A drone's folding arm is locked by a cam pin. This lever turns the pin by hand and must not open by itself. Datum: pin axis, heights from the lever's seat on the pin's 16 mm head.

1. Drive: a hexagon 10 mm across flats, 1.1 mm high. A 12 mm washer and a screw clamp from above.
2. Swing: 100° from shut to open.
3. Safety stud: head 5.5 mm wide, top 1.5 mm above the seat, 56 mm from the axis, 22° from the shut lever's centre line on the opening side. The lever must be lifted to pass it, with no more than 15 N.
4. Open stop: a 7 mm round head, 17 mm from the axis, 147.3° from the shut centre line.
5. Hand force: up to 100 N sideways at the tip.
6. 400 a year, for outdoor use.

The lever must be stiff sideways and soft upwards, which is what a flat leaf offers. I cut it by laser from hard 301 strip, 1.2 mm thick and 18 mm wide, and bend up its last 14 mm by 20° for a fingertip.

The width comes from the open stop. At 100° the stop's centre lies 17 × sin 47.3° = 12.5 mm from the lever's centre line. Less the head's 3.5 mm radius, that leaves a half width of 9 mm.

The tip is 89 mm from the axis. Raising the leaf 1.5 mm at the stud takes about 11 N there. A 2 mm leaf would need 4.6 times as much, about 50 N.

Sideways, 100 N makes 8.6 N m at the hole's flats. The two strips beside the 10.2 mm hexagonal hole carry it at about 163 MPa, which is low for spring-hard strip. The tail is rounded about the pin. Tumbling takes off the sharp edges.

CAD program (CadQuery, mm):

```python
"""Lock lever. A leaf of spring steel: shut, it lies behind the safety stud, and must be lifted over it to open."""

import math

import cadquery as cq

PIN_HEX = 10
LEVER_T = 1.2
LEVER_L = 76
LEVER_W = 18
LEVER_TIP = 14
LEVER_RISE = 20


def bent(length, tip, rise, thick, radius):
    """The section of a bent sheet: flat for the length, then rising to the tip, with the radius inside the bend."""
    c, s = math.cos(math.radians(rise)), math.sin(math.radians(rise))
    x = length - (radius + thick / 2) * math.tan(math.radians(rise / 2))
    z = thick + radius
    end_x, end_z = length + tip * c, thick / 2 + tip * s
    return (
        cq.Workplane("XZ")
        .lineTo(x, 0)
        .tangentArcPoint((x + (radius + thick) * s, z - (radius + thick) * c), relative=False)
        .lineTo(end_x + thick / 2 * s, end_z - thick / 2 * c)
        .lineTo(end_x - thick / 2 * s, end_z + thick / 2 * c)
        .lineTo(x + radius * s, z - radius * c)
        .tangentArcPoint((x, thick), relative=False)
        .lineTo(0, thick)
        .close()
    )


lever = (
    bent(LEVER_L, LEVER_TIP, LEVER_RISE, LEVER_T, 4 * LEVER_T)
    .extrude(LEVER_W / 2, both=True)
    .faces(">X")
    .edges("not |Y")
    .fillet(5)
)

# the round end, about the pin
pin_end = (
    cq.Workplane("XY")
    .moveTo(0, LEVER_W / 2)
    .threePointArc((-LEVER_W / 2, 0), (0, -LEVER_W / 2))
    .close()
    .extrude(LEVER_T)
)
pin_hole = cq.Workplane("XY").polygon(6, (PIN_HEX + 0.2) / math.cos(math.radians(30))).extrude(LEVER_T)

result = lever.union(pin_end).cut(pin_hole)
```
